This piece closes the outer end of a robot's upper arm and carries the two balls on which the lower arms hang.

The arm is a stainless tube, 50 mm outside and 45 mm inside. From its axis, the ball centres lie 30 mm below and 56 mm to either side, in a plane 6 mm beyond the tube's end. Each ball stands 14 mm outward from its seat on an M8 stud, 11 mm long. A rod loads each ball with up to 720 N across the stud.

The piece must be joined to the tube for good, with no crevice outside, and a 3 × 6 mm pin, 2.5 mm inside the tube's end, sets its angle. The pin sits in an open notch through the tube's wall, 3.05 mm wide and 4.5 mm long, on the right as one looks at that end. Keep it light, since it swings at the arm's tip. Damp wiping. 450 a year.

A permanent joint to a stainless tube without a crevice means a ring weld, so the yoke is 304, milled from 12 mm plus a spigot. The spigot is 44.9 mm in diameter and 6 mm long; it centres the yoke, and a 2.97 mm hole in it grips the pin. The weld fills the pin's notch too, and is ground flush.

Two arms, 12 mm high and 12 mm thick, end in flat seats 84 mm apart. The M8 threads are 13 mm deep, 2 mm more than the stud. They are cut after welding, and the seats, left 0.5 mm proud until then, are faced in the same clamping, so the balls' places don't depend on distortion.

The weakest section is at the bottom of the tap drill, about 31 mm from the ball. Its section modulus is 212 mm³ against a vertical load and 248 mm³ against one along the tube. The rod swings about the stud, so its load can slant, and both bendings then add up at a corner: at worst, 720 × 31 × √(1/212² + 1/248²) is about 139 MPa, about two thirds of yield.

For weight, a 40 mm pocket leaves a 3 mm end wall, and the underside is arched by 8 mm.

The model, in FreeCAD:

```python
"""Elbow yoke. Closes the tube and carries both balls; z runs outward along the tube, from the plane of the balls."""

import math
import FreeCAD as App
import Part
from FreeCAD import Vector

BALL_DROP = 30
BALL_HALF = 56  # half the distance between the balls of a pair
SIDES = (1, -1)
PITCH = {3: 0.5, 4: 0.7, 5: 0.8, 6: 1, 8: 1.25, 16: 2}
DRILL_POINT = 140
LEAD_IN = 0.5
TIGHT = 0.03
ARM_D = 50
ARM_WALL = 2.5
ARM_SPIGOT = 6
ARM_BORE = 40
WELD_GAP = 0.1
CLOCK_PIN_D = 3
CLOCK_PIN_AT = 2.5
YOKE_T, YOKE_ARM, YOKE_BLEND, YOKE_ARCH, YOKE_ARCH_HALF, YOKE_EDGE = 12, 12, 7, 8, 27, 1
YOKE_FLOOR = 3
BALL_STAND = 14
BALL_M = 8
BALL_THREAD = 13
PIN_SEAT = BALL_HALF - BALL_STAND


def point_length(d):
    return d / 2 / math.tan(math.radians(DRILL_POINT / 2))


def tap_drill(m):
    return round(m - PITCH[m] + 0.01, 1)


def tapped(m, depth, origin, way):
    """A blind thread from origin along way, drilled three pitches deeper."""
    core, floor = tap_drill(m), depth + 3 * PITCH[m]
    thread = Part.makeCylinder(m / 2, depth, origin, way)
    drill = Part.makeCylinder(core / 2, floor - depth, origin + way * depth, way)
    point = Part.makeCone(core / 2, 0, point_length(core), origin + way * floor, way)
    return thread.multiFuse([drill, point]).removeSplitter()


ARM_PLUG_D = ARM_D - 2 * ARM_WALL - WELD_GAP


def yoke_outline(seat=PIN_SEAT):
    top, under = YOKE_ARM / 2 - BALL_DROP, -YOKE_ARM / 2 - BALL_DROP
    reach = ARM_D / 2 + YOKE_BLEND
    centre = Vector(math.sqrt(reach ** 2 - (top + YOKE_BLEND) ** 2), top + YOKE_BLEND, 0)
    meet = centre * (ARM_D / 2 / reach)
    # middle of the blend, halfway round from meet to the top of the arm
    middle = centre - Vector(centre.x, centre.y + reach, 0).normalize() * YOKE_BLEND
    crown = Part.Arc(meet, Vector(0, ARM_D / 2, 0), Vector(-meet.x, meet.y, 0)).toShape()
    arch = Part.Arc(
        Vector(-YOKE_ARCH_HALF, under, 0),
        Vector(0, under + YOKE_ARCH, 0),
        Vector(YOKE_ARCH_HALF, under, 0),
    ).toShape()
    arms = []
    for side in SIDES:
        blend_end = Vector(side * centre.x, top, 0)
        blend = Part.Arc(
            Vector(side * meet.x, meet.y, 0),
            Vector(side * middle.x, middle.y, 0),
            blend_end,
        ).toShape()
        corners = [
            blend_end,
            Vector(side * seat, top, 0),
            Vector(side * seat, under, 0),
            Vector(side * YOKE_ARCH_HALF, under, 0),
        ]
        lines = [Part.LineSegment(a, b).toShape() for a, b in zip(corners, corners[1:])]
        arms.append([blend] + lines)
    right, left = arms
    return Part.Face(Part.Wire([crown] + left + [arch] + right[::-1]))


plug, seat, end = ARM_PLUG_D / 2, -YOKE_T / 2, -YOKE_T / 2 - ARM_SPIGOT

yoke = yoke_outline().translated(Vector(0, 0, seat)).extrude(Vector(0, 0, YOKE_T))
rim = [e for e in yoke.Edges if e.CenterOfMass.z > YOKE_T / 2 - 0.001]
yoke = yoke.makeChamfer(YOKE_EDGE, rim)

spigot = Part.makeCylinder(plug, ARM_SPIGOT - LEAD_IN, Vector(0, 0, end + LEAD_IN))
lead_in = Part.makeCone(plug - LEAD_IN, plug, LEAD_IN, Vector(0, 0, end))
yoke = yoke.multiFuse([spigot, lead_in]).removeSplitter()

yoke = yoke.cut(Part.makeCylinder(ARM_BORE / 2, YOKE_T / 2 - YOKE_FLOOR - end, Vector(0, 0, end)))
yoke = yoke.cut(Part.makeCylinder(
    (CLOCK_PIN_D - TIGHT) / 2, ARM_D, Vector(0, 0, seat - CLOCK_PIN_AT), Vector(1, 0, 0)
))
for side in SIDES:
    yoke = yoke.cut(tapped(
        BALL_M, BALL_THREAD, Vector(side * PIN_SEAT, -BALL_DROP, 0), Vector(-side, 0, 0)
    ))

result = yoke.removeSplitter()
Part.show(result)
```
